- One of two upright side plates that carry a glazing robot's boom, lift cylinder, counterweights and rear steering.
- Datum: floor under the front axle, x to the rear, z up. The pair's outer faces are 140 mm apart.
- Boom pivot at x 1770, z 1300, in a boss 80 mm across. Lift cylinder's 40 mm pin at x 1160, z 225.
- Stands on a floor plate whose top is at z 180 and which ends at x 1316.
- Steering housing at x 1865, held between z 370 and 555. From x 1600 back stay above z 380: a 10 mm keel plate is welded on underneath, and the fork swings below that.
- Two M20 counterweight rods at x 1615 and 1940, z 456.
- Boxes on M8 screws at x 1560 and 1670, z 810, and x 1612 and 1692, z 945.
- Load per plate, cylinder stalled: 65 kN down at the foot pin, 65 kN up at the pivot.
- 400 a year.

The cylinder pushes down at the foot and the boom pulls up at the pivot, so one plate should join both points without a seam between them. I cut floor rib, column and rear spine as a single 12 mm S355 profile on the laser.

The column is bent hardest where it leaves the spine, 232 mm wide at z 555. The pivot's 65 kN acts 246 mm behind the middle of that section: 16 kNm on 108 cm³ is 149 MPa, plus 23 MPa of tension. That is before any web between the plates helps. The inner corner at the rear of that section, x 1640, is in tension, and a crack would start from a sharp one, so it has a radius of 20 mm.

The neck below, between column and floor rib, is bent harder still, and it sets the rib's height. With the rib's corner at x 1240 only up at z 300, the neck would be 142 mm wide, square across to the lower edge, and the floor ends just there. The pivot's 65 kN would act 489 mm behind its middle: 31.8 kNm on 40.3 cm³ is 789 MPa, and S355 yields at 355. So the front edge leaves the column at x 1408, z 555 and runs to x 1240, z 440, and the rib keeps that height to x 1130 before it tapers. The neck is 256 mm wide: 29.6 kNm on 131 cm³ is 226 MPa, plus 12 MPa of tension.

Three leads cross lower than the rib's edge: the power pack's two battery cables near x 1040, at z 335 to 375, and the rear brake's lead near x 1280, at z 340. The edge stands at about z 382 and z 467 there, and the cables' designer is asked to lead all three over it with 10 mm to spare.

The head is rounded at 78 mm about the pivot, which leaves 38 mm of plate round the boss hole. The rib rises to z 440 round the foot pin and tapers to 20 mm high at its front end. The spine's lower edge is at z 380, clear of the fork. The M8 holes are too small to laser well in this plate, so they are drilled and tapped in a jig. The pin holes are finished in line after welding.

The part in CadQuery (millimetres):

```python
"""Backbone. Floor rib, column and rear spine in one plate.

Drawn flat, in side view: x is the brief's x, y is the brief's z, and z runs through the plate's thickness.
"""

from math import acos, atan2, cos, degrees, dist, radians, sin
import cadquery as cq

FLOOR_Z, FLOOR_T = 160, 20
FLOOR_TOP = FLOOR_Z + FLOOR_T
REAR_X = 1316
SPINE_T = 12
SPINE_END = 1990
SPINE_BOTTOM = 380
SPINE_TOP = 555
PIVOT, COLUMN_R = (1770, 1300), 78
LIFT_FOOT = (1160, 225)
COLUMN_FRONT, COLUMN_REAR, KEEL_X = (1408, SPINE_TOP), (1640, SPINE_TOP), 1600
CORNER_R = 20  # at COLUMN_REAR, an inner corner in tension
RIB = [(1240, 440), (1130, 440), (760, 200), (760, FLOOR_TOP)]  # its first corner sets the neck's width, 256
BOSS_D = 80
WEIGHT_RODS = [(1615, 456), (1940, 456)]
BOX_MOUNTS = [(1560, 810), (1670, 810)]
VALVE_BOLTS = [(1612, 945), (1692, 945)]
PINS = {"Foot pin": 40}
CLEAR = {20: 22}


def polar(r, angle, about=(0, 0)):
    return about[0] + r * cos(radians(angle)), about[1] + r * sin(radians(angle))


def heading(a, b):
    return degrees(atan2(b[1] - a[1], b[0] - a[0]))


corners = [(REAR_X, FLOOR_TOP), (KEEL_X, SPINE_BOTTOM), (SPINE_END, SPINE_BOTTOM), (SPINE_END, SPINE_TOP), COLUMN_REAR]

# The column's sides run tangent to its round head
start = heading(COLUMN_REAR, PIVOT) - degrees(acos(-COLUMN_R / dist(COLUMN_REAR, PIVOT)))
end = heading(PIVOT, COLUMN_FRONT) - degrees(acos(COLUMN_R / dist(PIVOT, COLUMN_FRONT)))
sweep = (end - start) % 360
head = [polar(COLUMN_R, start + sweep * f, PIVOT) for f in (0, 0.5, 1)]

result = (
    cq.Workplane("XY")
    .moveTo(*corners[0])
    .polyline([*corners[1:], head[0]], includeCurrent=True)
    .threePointArc(head[1], head[2])
    .polyline([COLUMN_FRONT, *RIB], includeCurrent=True)
    .close()
    .pushPoints([PIVOT]).circle((BOSS_D + 0.4) / 2)
    .pushPoints([LIFT_FOOT]).circle(PINS["Foot pin"] / 2)
    .pushPoints(WEIGHT_RODS).circle(CLEAR[20] / 2)
    .pushPoints(BOX_MOUNTS + VALVE_BOLTS).circle(8 / 2)
    .extrude(SPINE_T)
    .edges(cq.selectors.NearestToPointSelector((*COLUMN_REAR, SPINE_T / 2)))
    .fillet(CORNER_R)
)
```
